- Backbone of a lift-off heating module. Datum: block's centre, frame's underside; mm.
- Stands on four Ø14 collars with Ø6 pins, x ±132, y −110 and 90; the pins must locate it.
- Drip pan, 162 × 118, passes through the middle.
- Below: heat sink on M4 press-in standoffs (hole 7.05) at ±90, ±66; board on M3 ones (4.15) at ±24, 108; M4 lock studs at ±132, y −72 and 53.
- Above: lid brackets, M4, at ±120, y −105, −50, 0; shell, M3, at ±100, ±80; ±30, ±67.5; ±89.5, 0. Lid cable at 0, −93.
- Finger pockets end at x ±147.5, z 3 to 33.
- The closed lid pulls the brackets up with 220 N and pushes the sink down with as much. Module: 70 N.
- 3,000 a year.

Everything in the module hangs from this piece or stands on it, so it is one sheet: 2 mm galvanised steel, punched and bent. At this volume that needs no special tool.

The window is 166 × 122 mm, 2 mm clear of the pan all round. The left and right edges fold up 16 mm to stiffen the frame from front to rear. Their outer faces are at x ±147, half a millimetre from the finger pockets, so the frame can't be wider.

The lid's pull bends the sheet between brackets and standoffs: 110 N at each side over 30 mm. If only 100 mm of the sheet's length carries it, that is about 50 MPa.

For location, one front pin has a 6.2 mm round hole and the other a slot of the same width, 8.2 mm long across the frame. The rear holes are 8 mm and only clear their pins. Four tight holes would jam on small errors. The shell's M3 threads are extruded collars, 3.3 mm long.

The part in build123d (millimetres):

```python
"""Module frame. x and y are measured from the block's centre; the frame's underside lies at z = 201, not 0."""

from math import radians, tan
from build123d import *

Z = Vector(0, 0, 1)
CUT = Mode.SUBTRACT
STAND = (Align.CENTER, Align.CENTER, Align.MIN)


def both(*points):
    """The points and their mirror images across the product's middle."""
    return [(side * p[0], *p[1:]) for p in points for side in (1, -1)]


def corners(x, y, z, middle=0):
    return both((x, middle - y, z), (x, middle + y, z))


T, COLLAR = 1.5, 1.3
BLOCK_Y = 222
RAIL_X = 132
STUD_Y = (150, 275)
GUIDE_Y = (112, 312)
FRAME_Z = 201
FRAME_T = 2
PAN = (81, 59)
SINK_SCREWS = corners(90, 66, 0)
TONGUE_SCREWS = both((24, 108, 0))
SHELL_SCREWS = corners(100, 80, 0) + corners(30, 67.5, 0) + both((89.5, 0, 0))  # the inner six hold the shell's floor down on a gasket that lies on the drip pan
CABLE_Y = -93
CABLE_HOLE = 16
BRACKET_X = 116
BRACKET_T = 8
BRACKET_SCREWS = (-105, -50, 0)


def on(points, way=Z):
    return Locations(*[Plane(p, z_dir=way).location for p in points])


def peg(points, way, d, length, draft=0, mode=Mode.ADD):
    with on(points, way):
        if draft:
            Cone(d / 2, d / 2 - length * tan(radians(draft)), length, align=STAND, mode=mode)
        else:
            Cylinder(d / 2, length, align=STAND, mode=mode)


def bore(points, way, d, depth, draft=0):
    peg(points, way, d, depth, draft, CUT)


def collars(points, way, d, t=T):
    """Extruded and tapped holes in sheet, from its plain face."""
    peg(points, way, d + t, t + COLLAR)
    bore(points, way, d, t + COLLAR)


def pad(plane, spots, w, h, r, depth, draft=0, mode=Mode.ADD):
    """Rounded rectangles, extruded from a plane."""
    with BuildSketch(plane) as sketch, Locations(*spots):
        RectangleRounded(w, h, r) if r else Rectangle(w, h)
    extrude(sketch.sketch, depth, taper=draft, mode=mode)


def bent(plane, points, depth, t=T):
    """Sheet along a middle line, with an inside radius of one thickness."""
    with BuildSketch(plane) as sketch:
        with BuildLine():
            FilletPolyline(*points, radius=1.5 * t)
        trace(line_width=t)
    extrude(sketch.sketch, depth, dir=plane.z_dir)


def level(z):
    return Plane.XY.offset(z)


def across(y):
    """The x, z plane at y; its normal points to the rear."""
    return Plane.XZ.offset(-y)


def at_z(points, z, dy=0):
    return [(p[0], p[1] + dy, z) for p in points]


x, z, top = 146, FRAME_Z + FRAME_T / 2, FRAME_Z + FRAME_T
with BuildPart() as part:
    bent(across(123), [(-x, z + 15), (-x, z), (x, z), (x, z + 15)], 241, FRAME_T)
    pad(level(FRAME_Z), [(0, 0)], 2 * PAN[0] + 4, 2 * PAN[1] + 4, 0, FRAME_T, mode=CUT)
    rear, front = (both((RAIL_X, y - BLOCK_Y, top)) for y in GUIDE_Y)
    bore(front[:1], -Z, 6.2, FRAME_T)  # one hole and one slot place the module on its guide pins
    with BuildSketch(level(FRAME_Z)), Locations(front[1][:2]):
        SlotOverall(8.2, 6.2)
    extrude(amount=FRAME_T, mode=CUT)
    bore(rear, -Z, 8, FRAME_T)
    bore(both(*[(BRACKET_X + BRACKET_T / 2, y, top) for y in BRACKET_SCREWS]), -Z, 4.5, FRAME_T)
    bore(both(*[(RAIL_X, y - BLOCK_Y, top) for y in STUD_Y]), -Z, 4.1, FRAME_T)
    bore(at_z(TONGUE_SCREWS, top), -Z, 4.15, FRAME_T)
    bore(at_z(SINK_SCREWS, top), -Z, 7.05, FRAME_T)
    bore([(0, CABLE_Y, top)], -Z, CABLE_HOLE + 4, FRAME_T)
    collars(at_z(SHELL_SCREWS, top), -Z, 3, FRAME_T)

result = part.part
```
